At the back of the drone's fin hangs a rudder that turns 25° each way. Design it for 300 aircraft a year, as light as you can.

Take a point 1 mm ahead of the fin's leading edge at its root as datum, x aft and y up. The hinge line leans forward, from x 141, y 23 to x 118, y 294 at the tip. It lies left of the fin's middle plane, by 2.4 mm at the foot and 1 mm at the tip. The fin's rear outline passes x 200 at y 23, 191 at y 110, 184 at y 190, 175 at y 262 and 137 at y 294. At the foot the fin is about 13 mm thick at the hinge. Its rear face is 0.5 mm ahead of the hinge line, and its lower part ends at y 21.5.

The hinge is a flexible strip, 16 mm wide, 0.8 thick, half in each part, from 48 mm below to 170 mm above the horn. The 2 mm horn sits at y 77 on the right, with its root 6 to 26 mm behind the hinge. At full swing a stalled servo pulls it with up to about 65 N, at a point 30 mm from the hinge.

Low mass far aft saves ballast in the nose, so this is one piece of moulded foam with no skin. It tapers from 58 mm of chord at the foot to 17 mm at the tip.

Equal travel calls for equal bevels on the nose: 27° on each side, 2° more than the swing. They start 0.5 mm behind the hinge line, which leaves a 1 mm gap to the fin. The foot is cut at y 23, 1.5 mm above the fin's lower part.

With the hinge left of the middle, more foam lies on the right, where the horn needs it. The horn's slot is 2.1 mm wide and runs to 26 mm behind the hinge, so it takes the full length of the root.

Foam alone would not hold the horn against a stalled servo. At full swing the 65 N tips the horn about its root with up to 65 x (25 cos 25° + 16 sin 25°) = 1900 N mm. On 20 mm of root, sunk 3.5 mm on average and glued on both sides, that would be about 2.7 MPa, and light moulded foam shears at about 0.5 MPa. So a plate of the horn's laminate, 40 x 40 and 2 mm thick, is glued into a seat in the right side, from 6 to 46 mm behind the hinge. The horn is glued into a slot in the plate, 20 mm long and open at the front, with a bead of epoxy along both sides. About the plate's middle the 65 N tips it with some 2200 N mm, which loads the foam to about 6 x 2200 / 40³ = 0.2 MPa. The plate adds some 4 g. Its seat is 2 mm deep, so that it lies nearly flush, and leaves 2.8 mm of foam at the rear edge. The horn's designer is asked to have the plate cut along with the horn.

The strip's slot is just under 1 mm wide and ends 8.2 mm behind the hinge line. It stops well below the thin tip. Both slots open forward, so the mould can part on the bevels and the piece draws straight aft. A loose piece in the mould forms the plate's seat and then comes off to the right.

A trailing edge 3 mm thick withstands handling.

The model, in build123d:

```python
"""Rudder. Origin on the hinge line at the horn (y 77 from the fin's datum), x aft, y up along the hinge, z to the left."""

import math
from bisect import bisect
from build123d import *

FIN = [(0, 1, 202), (110, 26, 191), (190, 47, 184), (235, 62, 180), (262, 75, 175), (277, 88, 167), (287, 101, 157), (292, 112, 146), (294, 120, 137)]
FIN_FOIL = (0.095, 0)
CAMBER_AT = 0.35
EDGE = 0.7  # half the thickness of a trailing edge
FOAM_EDGE = 1.5  # the same in moulded foam
RUDDER_HINGE, RUDDER_HORN_Y, RUDDER_RANGE = [(141, 23, 2.4), (118, 294, 1)], 77, (-25, 25)
HINGE_GAP = 1
STRIP_W = 16
STRIP_SLOT = 1
RUDDER_STRIP = (-48, 170)
HORN_T = 2
HORN_ROOT = (6, 26)
HORN_SINK = -3.5
HORN_PLATE = 40  # side of the 2 mm plate that spreads the horn's load over the foam
PLATE_FLOOR = [(0, -6.3), (46.2, -2.5)]  # x and z of its seat's floor, 2 mm under the right side


def smooth(rows, x):
    """The row at x, on curves that pass through the rows and never overshoot them."""
    def rate(i):
        return [(v - u) / (rows[i + 1][0] - rows[i][0]) for u, v in zip(rows[i], rows[i + 1])]

    def slope(i):
        if i in (0, len(rows) - 1):
            return rate(min(i, len(rows) - 2))
        return [2 * p * q / (p + q) if p * q > 0 else 0 for p, q in zip(rate(i - 1), rate(i))]

    k = min(max(bisect([r[0] for r in rows], x) - 1, 0), len(rows) - 2)
    h = rows[k + 1][0] - rows[k][0]
    t = (x - rows[k][0]) / h
    if not 0 <= t <= 1:
        end = k + (t > 1)
        return [v + p * (x - rows[end][0]) for v, p in zip(rows[end], slope(end))]
    return [(1 + 2 * t) * (1 - t) ** 2 * a + t * (1 - t) ** 2 * h * p + t * t * (3 - 2 * t) * b + t * t * (t - 1) * h * q
            for a, b, p, q in zip(rows[k], rows[k + 1], slope(k), slope(k + 1))]


def curve(points):
    return Edge.make_spline(points, parameters=list(range(len(points))))


def lines(*points):
    return [Edge.make_line(a, b) for a, b in zip(points, points[1:]) if (Vector(a) - Vector(b)).length > 1e-6]


def foil_point(rows, foil, y, s, side, wall=0.0, edge=EDGE):
    """A point at the part s of the chord, on the upper (1) or lower (-1) side, wall under the skin."""
    (thick, camber), (_, nose, tail) = foil, smooth(rows, abs(y))
    swell = 5 * thick * (0.2969 * s ** 0.5 - 0.126 * s - 0.3516 * s ** 2 + 0.2843 * s ** 3 - 0.1036 * s ** 4)
    arch = camber * (1 - ((s - CAMBER_AT) / (CAMBER_AT if s < CAMBER_AT else 1 - CAMBER_AT)) ** 2)
    blunt = (EDGE - wall) * math.tanh(4 * s ** 0.5) + (edge - EDGE) * s ** 8
    front, back = (wall * math.hypot(1, b - a) for a, b in list(zip(smooth(rows, abs(y)), smooth(rows, abs(y) + 1)))[1:])
    return Vector(nose + front + (tail - nose - front - back) * s, y, (arch + side * swell) * (tail - nose) + side * blunt)


def surface(rows, foil, wall=0.0, start=0.0, end=None, side=0, skirt=0.0, chord=1.0, edge=EDGE):
    """A flying surface along y. side gives one half, which a skirt carries past the chord; chord cuts the trailing edge off."""
    tip, closing = rows[-1][0], 1.53
    if end:
        stations = [start + (end - start) * k / 7 for k in range(8)]
    else:
        first = max(math.asin(start / tip), -closing)
        count = round(14 * (closing - first))
        stations = [(tip - wall) * math.sin(first + (closing - first) * k / count) / math.sin(closing) for k in range(count + 1)]
    sections = []
    for y in stations:
        upper, lower = ([foil_point(rows, foil, y, chord * (k / 12) ** 2, way, wall, edge) for k in range(13)] for way in (1, -1))
        if side:
            skin = upper if side > 0 else lower
            past = [Vector(skin[-1].X + 0.1 * (1 + skirt), y, -side * skirt), Vector(skin[0].X - 0.1 * skirt, y, -side * skirt)]
            sections.append(Wire([curve(skin), *lines(skin[-1], *past, skin[0])]))
        else:
            sections.append(Wire([curve(upper), *lines(upper[-1], lower[-1]), curve(lower[::-1])]))
    return Solid.make_loft(sections)


def slab(x0, x1, y0, y1, z0, z1):
    return Solid.make_box(x1 - x0, y1 - y0, z1 - z0, Plane((x0, y0, z0)))


def outline(points, radius=0.0):
    """A polygon whose corners are rounded by radius, or by a point's third number."""
    with BuildSketch() as shape:
        area = sum(a[0] * b[1] - a[1] * b[0] for a, b in zip(points, [*points[1:], points[0]]))
        Polygon(*[p[:2] for p in points[::1 if area > 0 else -1]], align=None)
        for p in points:
            if r := p[2] if len(p) > 2 else radius:
                fillet(shape.vertices().sort_by_distance((p[0], p[1], 0))[0], r)
    return shape.sketch.face()


def across(points, y0=-100, y1=100, radius=0.0):
    """An outline in x and z, carried across from y0 to y1."""
    return Solid.extrude(Plane.XZ.offset(-y0) * outline(points, radius), (0, y1 - y0, 0))


def hinge_frame(hinge, y):
    """Origin on the hinge at the horn, y along the hinge, x aft."""
    a, b = map(Vector, hinge)
    along = (b - a).normalized()
    aft = along.cross(Vector(0, 0, 1)).normalized()
    return Plane(a + (b - a) * ((y - a.Y) / (b.Y - a.Y)), aft, aft.cross(along)).location


RUDDER_AT = hinge_frame(RUDDER_HINGE, RUDDER_HORN_Y)


def bevelled_nose(swing):
    """All that lies behind a control surface's nose, which is bevelled for its swing."""
    up, down = (HINGE_GAP / 2 + 30 * math.tan(math.radians(abs(v) + 2)) for v in swing)
    return across([(up, 30), (HINGE_GAP / 2, STRIP_SLOT / 2), (HINGE_GAP / 2, -STRIP_SLOT / 2), (down, -30), (130, -30), (130, 30)], -200, 460)


def control_slots(strip):
    """Slots for the hinge strip and the horn, open toward the nose."""
    return [slab(-5, STRIP_W / 2 + 0.2, strip[0] - 1, strip[1] + 1, -STRIP_SLOT / 2 + 0.02, STRIP_SLOT / 2 - 0.02),
            slab(-5, HORN_ROOT[1] + 0.1, -HORN_T / 2 - 0.05, HORN_T / 2 + 0.05, -20, HORN_SINK)]


def plate_seat():
    """Seat of the horn's plate in the right side, open toward the nose."""
    (x0, _), (x1, _) = PLATE_FLOOR
    half = HORN_PLATE / 2 + 0.1
    return across([*PLATE_FLOOR, (x1, -20), (x0, -20)], -half, half)


def rudder_block():
    with BuildPart() as block:
        add(surface(FIN, FIN_FOIL, edge=FOAM_EDGE))
        add(slab(0, 300, RUDDER_HINGE[0][1], 400, -40, 40), mode=Mode.INTERSECT)
    return RUDDER_AT.inverse() * block.part


block = rudder_block()
swing = RUDDER_RANGE
strip = RUDDER_STRIP

with BuildPart() as flap:
    add(block)
    add(bevelled_nose(swing), mode=Mode.INTERSECT)
    add(control_slots(strip), mode=Mode.SUBTRACT)
    add(plate_seat(), mode=Mode.SUBTRACT)

result = flap.part
```
